Design the lift-out bin body of a robot vacuum cleaner: 0.1 litre of dust or more, visible from outside. 100,000 a year; 1,500 Pa suction. Origin on the floor under the robot's centre, y forward, mm.

- Cover: fits round an outline ±62 wide from y -52 to 14, then ±36.5 to y 48.5; corners 8, nose 6. Rim at z 58.5. Its side straps have windows centred on y -14, 26.9 long at their lower edge, to hook at z 46.5.
- Rest and inlet seal: z 17.1; port 58 x 13 at y 38.
- Outlet seal: z 29.1; port 64 x 9 at y -43.5. A duct fills the space behind y -23 up to z 27.
- Flap: 63.6 wide, 1 thick, hung on 2 mm pins at y 27, z 55.6, down to z 42.5; opens rearward.
- Filter pack: upright, 27.6 high to the rim, y -21.8 to -36.4. Mesh frame 118.6 wide; filter 115.8, with a 3 mm sponge at each end.

Owners should see when it is full, so I mould the bin in clear PC with 1.8 walls. The floor lies at 17.1 in front and steps up at y -20 to 29.1, over the duct.

Dust must not fall back through the inlet when the fan stops. A baffle behind the port rises to z 44, and the hanging flap overlaps it by 1.5. Between baffle and filter, up to z 44, there is room for about 30 x 119 x 25 + 16 x 68 x 25 mm, or 0.116 litre.

Posts at both ends of the flap carry its pins in 2.15 holes. Two upright ribs on each side wall hold the filter pack between them. The walls leave about 2 mm for each end sponge, which squeezes it by a third.

Outside, barbs 26 long and 1.1 proud catch the straps; their top 4 mm slopes, to lead the straps over. The walls have 1 degree of draft, and only the pin holes need slides.

CAD program (build123d, mm):

```python
"""Dust bin."""

import functools
import math
from build123d import *

ADD, CUT = Mode.ADD, Mode.SUBTRACT
DRAFT = 1.0
TALL_DRAFT = 0.6
THIN_WALL = 1.8
PIN_FREE = 2.15
MOUTH_Y = 38
INLET_SIZE = (58, 13)
SEAL_GAP = 2.1
COLLAR_Z = 15
BIN_CORNERS = [(62, -52, 8), (62, 14, 8), (36.5, 14, 8), (36.5, 48.5, 6)]  # x, y, radius
BIN_Z = COLLAR_Z + SEAL_GAP
BIN_RIM_Z = 58.5
BIN_STEP_Y = -20
LATCH_Y = -14
LATCH_Z = 46.5
LATCH_W = 26
LATCH_BARB = 1.1
FLAP_Y, FLAP_Z, FLAP_X, FLAP_T, BAFFLE_Z = 27, 55.6, 31.8, 1, 44
MESH_Y = -21.8
MESH_W = 118.6
MESH_FRAME_T = 2.4
MESH_T = 0.2
FILTER_SIZE = (115.8, 27.6, 12)
OUTLET_Y, OUTLET_SIZE = -43.5, (64, 9)
DUCT_Z = 27


def rect(x0, x1, y0, y1, r=0):
    with BuildSketch() as s:
        with Locations(((x0 + x1) / 2, (y0 + y1) / 2)):
            RectangleRounded(abs(x1 - x0), abs(y1 - y0), r) if r else Rectangle(abs(x1 - x0), abs(y1 - y0))
    return s.sketch


def centred(size, y=0, r=0, grow=0):
    return rect(-size[0] / 2 - grow, size[0] / 2 + grow, y - size[1] / 2 - grow, y + size[1] / 2 + grow, r)


def discs(points, d):
    with BuildSketch() as s:
        with Locations(*points):
            Circle(d / 2)
    return s.sketch


def outline(corners, r=0):
    """A polygon through (x, y) or (x, y, corner radius)."""
    with BuildSketch() as s:
        Polygon(*[c[:2] for c in corners], align=None)
        for c in corners:
            if radius := (c[2] if len(c) > 2 else r):
                fillet(s.vertices().sort_by_distance((*c[:2], 0))[0], radius)
    return s.sketch


def grown(sketch, amount):
    with BuildSketch() as s:
        add(sketch)
        offset(amount=amount)
    return s.sketch


def both(sketch):
    """A sketch of the right side, with its twin on the left."""
    return [sketch, sketch.mirror(Plane.YZ)]


def pad(sketches, wide, narrow, draft=DRAFT, mode=ADD):
    """Extrudes sketches from the height wide to the height narrow, with draft."""
    faces = [Pos(0, 0, wide) * f for s in (sketches if isinstance(sketches, list) else [sketches]) for f in s.faces()]
    return extrude([f if f.normal_at().Z * (narrow - wide) > 0 else -f for f in faces], abs(narrow - wide), taper=draft, mode=mode)


def across(sketch, x0, x1, mode=ADD):
    """Extrudes a sketch of (y, z) along x."""
    return extrude([Plane.YZ.offset(x0).location * f for f in sketch.faces()], abs(x1 - x0), dir=(math.copysign(1, x1 - x0), 0, 0), mode=mode)


BIN_STEP_Z = DUCT_Z + SEAL_GAP


@functools.cache
def bin_plan(grow=0):
    plan = outline(BIN_CORNERS + [(-x, y, r) for x, y, r in reversed(BIN_CORNERS)])
    return grown(plan, grow) if grow else plan


def bin_form(inset):
    """The bin's outside, or with inset its room: the floor steps up over the fan duct."""
    with BuildPart() as p:
        pad(bin_plan(-inset), BIN_RIM_Z, BIN_Z + inset)
        pad(rect(-80, 80, -80, BIN_STEP_Y + inset), BIN_Z, BIN_STEP_Z + inset, mode=CUT)
    return p.part


FILTER_Y = MESH_Y - MESH_FRAME_T - MESH_T
BIN_X = BIN_CORNERS[0][0]


def barb_ramps():
    """The tops of the barbs slope, to lead the cover's straps over them."""
    with BuildPart() as p:
        pad(both(rect(BIN_X + 0.05, BIN_X + 8, LATCH_Y - LATCH_W / 2 - 2, LATCH_Y + LATCH_W / 2 + 2)), BIN_RIM_Z, BIN_RIM_Z - 4, 15)
    return p.part


shelf, floor, nose = BIN_STEP_Z + THIN_WALL, BIN_Z + THIN_WALL, BIN_CORNERS[2][0]
with BuildPart() as p:
    add(bin_form(0))
    add(bin_form(THIN_WALL), mode=CUT)
    pad(rect(-nose + 1.3, nose - 1.3, FLAP_Y + FLAP_T / 2 - 0.25, FLAP_Y + 2.4), floor, BAFFLE_Z, TALL_DRAFT)  # keeps the dust from falling back
    pad(both(rect(FLAP_X - 0.1, nose - 1, FLAP_Y - 3, FLAP_Y + 3)), floor, BIN_RIM_Z, TALL_DRAFT)
    across(discs([(FLAP_Y, FLAP_Z)], PIN_FREE), -nose, nose, CUT)
    guides = ((MESH_W / 2, MESH_Y + 1.2), (FILTER_SIZE[0] / 2, FILTER_Y - FILTER_SIZE[2] - 1.2))
    pad([s for x, y in guides for s in both(rect(x - 2.5, BIN_X - 1.2, y - 1.1, y + 1.1))], shelf, BIN_RIM_Z, TALL_DRAFT)
    pad(both(rect(BIN_X - 1, BIN_X + LATCH_BARB, LATCH_Y - LATCH_W / 2, LATCH_Y + LATCH_W / 2)), BIN_RIM_Z, LATCH_Z, TALL_DRAFT)
    add(barb_ramps(), mode=CUT)
    pad(centred(INLET_SIZE, MOUTH_Y, 2), BIN_Z, floor, 0, CUT)
    pad(centred(OUTLET_SIZE, OUTLET_Y, 2), BIN_STEP_Z, shelf, 0, CUT)

result = p.part
```
